Two circuit boards, each 56 × 76 × 1.6 mm, must stand upright back to back in a drone's electronics bay. Design the frame that holds them. Yearly need: three.

The bay is 96 mm high between two 4 mm plates. Both plates have slots of 6.3 × 3.3 mm at x = ±23, y = -6 from the bay's axis, and 3.4 mm screw holes at x = ±23, y = 0. Arms at 36 mm from the axis limit the width, and their pads, 5 mm thick on both plates, reach in to 30 mm.

The front board carries motion sensors and hangs on four silicone dampers at 48 × 68 mm. Each damper buttons into a 4 mm hole through 1.6 mm of material and has a flange behind, 6.2 mm across and 1.2 mm thick. The rear board is fixed rigidly by M3 screws at 48 × 56 mm, and its soldered pins stick out behind by 1.5 mm.

The rotors shake the bay at about 110 Hz. The boards are light, but wires are plugged in by hand.

The dampers can only do their work if the frame behind them is firm, so I print it solid in PETG, lying flat. It is a 3 mm plate, 56 mm wide and 96 mm high, with a large window in the middle that saves weight and leaves the backs of the boards free.

Four tenons, 6 mm wide and 3 mm long, enter the slots above and below and fix its position. The screw holes lie 6 mm behind them, so a foot at each corner reaches back to hold a threaded insert. Plugging in a wire then can't tip the frame.

A damper needs 1.6 mm of material and the plate has 3. I sink a recess of 6.4 mm diameter, 1.4 mm deep, round each hole from the rear, which also buries the damper's flange.

The rear board stands on four bosses 4 mm high, clear of its soldered pins. The inserts fill the bosses, and the holes run on through the plate, so that the screws can't bottom. The 4 mm holes for the feet's inserts end with the feet, 7 mm from the frame's upper and lower edges. If they ran the whole height of the frame, they would cut a groove up to 1.5 mm deep across the tops of all four bosses, which would cost their inserts about a fifth of their grip.

The part in CadQuery (millimetres):

```python
"""Board carrier. Stands between the bay's two plates on four tenons and is screwed to both; the front board's dampers on one face, the rear board's bosses on the other.

Drawn lying flat: the origin is in the middle of the plate's rear face, y points up the bay and z to the front. The bay's axis lies at z = -4.5.
"""

import cadquery as cq

BAY_H = 96
GLUE_GAP = 0.2
M3_INSERT = 4
BOARD_W = 56
BOARD_H = 76
BOARD_T = 1.6
DAMPER_HOLES, DAMPER_NECK = (48, 68), 4  # front board
POWER_HOLES = (48, 56)
DAMPER_FLANGE = (6.2, 1.2)
CARRIER_Y, CARRIER_T, CARRIER_RAIL = -6, 3, 9
CARRIER_BOSS, CARRIER_FOOT = (7.6, 4), (7, 11)  # diameter and height; length, and 1 less than the height with the plate
TENON_X, TENON_W, TENON_L = 23, 6, 3
SIDES = (-1, 1)
CARRIER_SCREWS = [(side * TENON_X, 0) for side in SIDES]

tenons = (
    cq.Workplane("XY")
    .pushPoints([(side * TENON_X, 0) for side in SIDES])
    .rect(TENON_W, BAY_H + 2 * TENON_L)
    .extrude(CARRIER_T)
    .edges("|Z")
    .fillet(1)
)
window = (
    cq.Workplane("XY")
    .rect(BOARD_W - 2 * CARRIER_RAIL, BOARD_H - 10)
    .extrude(CARRIER_T)
    .edges("|Z")
    .fillet(6)
)
notches = (
    cq.Workplane("XY")
    .pushPoints([(0, side * BAY_H / 2) for side in SIDES])
    .rect(BOARD_W - 22, 14)
    .extrude(CARRIER_T)
    .edges("|Z")
    .fillet(4)
)

carrier = (
    cq.Workplane("XY")
    .rect(BOARD_W, BAY_H)
    .extrude(CARRIER_T)
    .union(tenons)
    .cut(window)
    .cut(notches)
)

necks = cq.Workplane("XY").rarray(*DAMPER_HOLES, 2, 2).circle(DAMPER_NECK / 2).extrude(CARRIER_T)
flanges = (  # a damper's neck is as long as a board is thick
    cq.Workplane("XY")
    .rarray(*DAMPER_HOLES, 2, 2)
    .circle(DAMPER_FLANGE[0] / 2 + GLUE_GAP / 2)
    .extrude(CARRIER_T - BOARD_T)
)
carrier = carrier.cut(necks).cut(flanges)

bosses = (
    cq.Workplane("XY")
    .rarray(*POWER_HOLES, 2, 2)
    .circle(CARRIER_BOSS[0] / 2)
    .extrude(-CARRIER_BOSS[1])
)
inserts = (
    cq.Workplane("XY", origin=(0, 0, -CARRIER_BOSS[1]))
    .rarray(*POWER_HOLES, 2, 2)
    .circle(M3_INSERT / 2)
    .extrude(CARRIER_BOSS[1] + CARRIER_T)
)
carrier = carrier.union(bosses).cut(inserts)

feet = (
    cq.Workplane("XY")
    .rarray(2 * TENON_X, BAY_H - CARRIER_FOOT[0], 2, 2)
    .rect(BOARD_W - 2 * TENON_X, CARRIER_FOOT[0])
    .extrude(-(CARRIER_FOOT[1] - CARRIER_T + 1))
)
carrier = carrier.union(feet)

for side in SIDES:  # the feet's insert holes end with the feet, or they would groove the bosses
    holes = (
        cq.Workplane("XZ", origin=(0, side * (BAY_H - CARRIER_FOOT[0]) / 2, 0))
        .pushPoints([(x, CARRIER_Y + CARRIER_T / 2 - y) for x, y in CARRIER_SCREWS])
        .circle(M3_INSERT / 2)
        .extrude(CARRIER_FOOT[0] / 2, both=True)
    )
    carrier = carrier.cut(holes)

result = carrier
```
